Inside a spring cylinder that balances a robot's arm, this part joins the piston to an eye outside and draws the piston against the springs. It slides through two composite bushes of 60 mm bore, each 40 mm long, with their centres 110 mm apart; measured from the floor of the piston's 60 mm socket, where four M12x40 screws on a 36 mm circle come through 20 mm of piston, the eye's face lies at 474 mm and has an M24x2 thread, 34 mm deep, of which the first 5 mm are counterbored to 26 mm. The pull is 42 kN at full stroke and 45 kN in an overrun, each stroke is up to 195 mm, the hall is dusty, and 600 are built a year.

Sliding in dust under a steady pull calls for a hard, smooth rod. It is turned from 42CrMo4, hard chromed and then ground to 59.96 mm over the chrome, which leaves 0.04 mm of play in the nominal bore.

The bushes set the diameter; strength doesn't. In the body 45 kN makes only 16 MPa. The weakest section is the root of the M24x2 thread, about 365 mm², with 45,000 / 365 = 123 MPa. The thread is 30 mm long, so it ends before the eye's 34 mm are used up; the counterbore clears its run-out, and the rod's shoulder seats on the eye.

At the piston end, four M12 threads take 11 kN each. On their 36 mm circle they leave 6 mm of steel to the outside. The end sits in the piston's socket, which centres it, so the screws only pull. A 1 mm chamfer there and a 2 mm one at the shoulder lead the rod into socket and bushes.

The part in build123d (millimetres):

```python
"""Pull rod."""

import math
from typing import NamedTuple
from build123d import *

WAYS = {"+X": (1, 0, 0), "-X": (-1, 0, 0), "+Y": (0, 1, 0), "-Y": (0, -1, 0), "+Z": (0, 0, 1), "-Z": (0, 0, -1)}
PITCH = {3: 0.5, 4: 0.7, 6: 1, 8: 1.25, 10: 1.5, 12: 1.75, 16: 2, 24: 3}


def facing(way, x=0, y=0, z=0):
    """The face through a point that looks that way."""
    return Plane((x, y, z), x_dir=(0, 1, 0) if "X" in way else (1, 0, 0), z_dir=WAYS[way])


def polar(radius, angle, about=(0, 0)):
    return about[0] + radius * math.cos(math.radians(angle)), about[1] + radius * math.sin(math.radians(angle))


def ring(d, count, start=None):
    """Points on a pitch circle, straddling the X axis unless a start angle is given."""
    return [polar(d / 2, (180 / count if start is None else start) + 360 * k / count) for k in range(count)]


class Bolts(NamedTuple):
    """A set of screws. The joint face looks toward the heads, which bear grip above it."""
    face: Plane
    points: list
    size: int
    length: float
    grip: float

    @property
    def thread(self):
        return self.length - self.grip + 2 * PITCH[self.size]

    @property
    def drilled(self):
        return self.thread + 2 * PITCH[self.size]

    def on(self, face):
        return self._replace(face=face)


SHOULDER_X, SHOULDER_Z = 320, 780
LEAD = 1  # lead-in chamfers
PLAY = 0.04  # off the diameter of a spigot that slips into its seat
TRUNNION_X = -290
TRUNNION_Z = 645
EYE_PIN = (-190, -63)  # on the lower arm
ROD_BUSH = (60, 65, 40)
PISTON_HOME = -134
PISTON_THICK = 20
PISTON_BOLTS = Bolts(facing("-Z"), ring(36, 4), 12, 40, PISTON_THICK)
ROD_THREAD = (24, 2, 30)
EYE = (110, 42, 85, 56)  # ring, width, neck length, neck height


def broken(points):
    """An outline in which each point that has a third number is chamfered by it."""
    out = []
    for before, point, after in zip(points[-1:] + points, points, points[1:] + points[:1]):
        at = Vector(point[:2])
        out += [tuple(at + (Vector(p[:2]) - at).normalized() * point[2])[:2] for p in (before, after)] if len(point) > 2 else [point]
    return out


def spun(points, rounds=False):
    """The solid of revolution about Z of points (r, z); a third number is a chamfer, or with rounds a radius."""
    half = Face(Wire.make_polygon([(p[0], 0, p[1]) for p in (points if rounds else broken(points))]))
    for r, z, radius in [p for p in points if rounds and len(p) > 2]:
        half = half.fillet_2d(radius, [half.vertices().sort_by_distance((r, 0, z))[0]])
    return Solid.revolve(half, 360, Axis.Z)


def turn(points, face=Plane.XY, mode=Mode.ADD, rounds=False):
    add(face * spun(points, rounds), mode=mode)


def holes(face, points, profile):
    hole = spun(profile)
    return [face * Pos(x, y) * hole for x, y in points]


def remove(*tools):
    add([tool for group in tools for tool in group], mode=Mode.SUBTRACT)


def tap(*sets):
    cores = [(b.size - PITCH[b.size]) / 2 for b in sets]
    remove(*(holes(b.face, b.points, [(0, 0), (b.size / 2, 0), (b.size / 2, -b.thread), (r, -b.thread), (r, -b.drilled), (0, -b.drilled - 0.36 * r)]) for b, r in zip(sets, cores)))


EYE_HOME = math.hypot(SHOULDER_X - TRUNNION_X, SHOULDER_Z - TRUNNION_Z) - math.hypot(*EYE_PIN)
ROD_LONG = round(EYE_HOME - EYE[2] - PISTON_HOME)


def pull_rod_profile():
    r, (d, pitch, long) = (ROD_BUSH[0] - PLAY) / 2, ROD_THREAD
    return [(0, 0), (r, 0, LEAD), (r, ROD_LONG, 2), (d / 2, ROD_LONG), (d / 2, ROD_LONG + long, 1.5), (0, ROD_LONG + long)]


with BuildPart() as part:
    turn(pull_rod_profile())
    tap(PISTON_BOLTS)

result = part.part
```
